On the face of a hand-held mains tester, a printed sheet tells the user what the five lamps mean, and it has to stay flat and readable under gritty hands and in a damp van. It lies in a recess 0.25 mm deep on top of a clear cover, and the recess edge runs 2.1 mm inside a polygon with corners at x, y (radius) 0, 58.5 (85); ±39, 48.5 (14); ±31, -1 (90); ±37, -37 (42); ±27.5, -56.5 (4) mm. The lamps shine up through 5.6 mm holes in the case below, at (0, -27), (±9.7, -36.5) and (±3.65, -49) mm; the cover can shift 0.15 mm any way over these holes, none of their light may be hidden from straight above, and 20,000 testers a year take one sheet each.

Damp and rubbing rule out paper, so the sheet is self-adhesive polyester film, cut with its five windows in one stroke of a machined steel die.

At 0.25 mm thick it fills the depth of the recess and lies flush, so hands do not catch its edge. The outline stays 0.2 mm inside the recess, which lets the sheet be laid by hand without riding up on the border.

That play decides the windows. Laid straight, the sheet can sit 0.2 mm off centre and the cover another 0.15 mm, 0.35 mm in all. A 6.3 mm window over a 5.6 mm hole has (6.3 - 5.6) / 2 = 0.35 mm to spare on each side, so it would do for a straight sheet.

Laid askew, a sheet with such windows would hide some of the light. Its sides touch the recess where they bulge, near y = 38 and y = -31 mm, so it can turn by 0.4 mm in 69 mm, or 0.3°, and the lowest windows, 18 mm further down, then sit up to 0.33 mm off. With the cover's 0.15 mm that makes 0.48 mm, and up to 0.13 mm of a lamp's edge would be covered. The windows are therefore 6.6 mm wide, which gives (6.6 - 5.6) / 2 = 0.5 mm to spare, and the light stays uncovered.

A gap of 0.3 mm would make the sheet easier to lay, but it could then turn by 0.5°. The lowest windows would sit about 0.5 mm off, or 0.65 mm with the cover's play, and even 6.6 mm windows would hide up to 0.15 mm of a lamp's edge.

The two lowest lamps are only 7.3 mm apart, which leaves a web of 7.3 - 6.6 = 0.7 mm between their windows.  Above the lamps, some 77 mm of the sheet's length stays whole for the printed table.

CAD program (CadQuery, mm):

```python
"""Legend sheet."""

import cadquery as cq

FACE = [(0, 58.5, 85), (39, 48.5, 14), (31, -1, 90), (37, -37, 42), (27.5, -56.5, 4)]
LEGEND_T, LEGEND_MARGIN, WINDOW_D = 0.25, -2.3, 6.6  # the windows clear the lamps even if the sheet lies askew
LAMPS = {"L1": (0, -27), "L2": (9.7, -36.5), "L3": (-9.7, -36.5), "N": (3.65, -49), "PE": (-3.65, -49)}


def rounded(corners):
    """A polygon; a third number rounds that corner."""
    wire = cq.Wire.makePolygon([cq.Vector(*c[:2]) for c in corners], close=True)
    for x, y, radius in (c for c in corners if len(c) == 3):
        point = cq.Vector(x, y)
        corner = min(wire.Vertices(), key=lambda v: (v.Center() - point).Length)
        wire = wire.fillet2D(radius, [corner])
    return wire


def symmetric(half):
    """Corners of the right side, top to bottom, and their mirror images, anticlockwise."""
    return half[::-1] + [(-x, y, r) for x, y, r in half if x]


result = (
    cq.Workplane("XY")
    .add(rounded(symmetric(FACE)))
    .toPending()
    .offset2D(LEGEND_MARGIN)
    .pushPoints(list(LAMPS.values()))
    .circle(WINDOW_D / 2)
    .extrude(LEGEND_T)
)
```
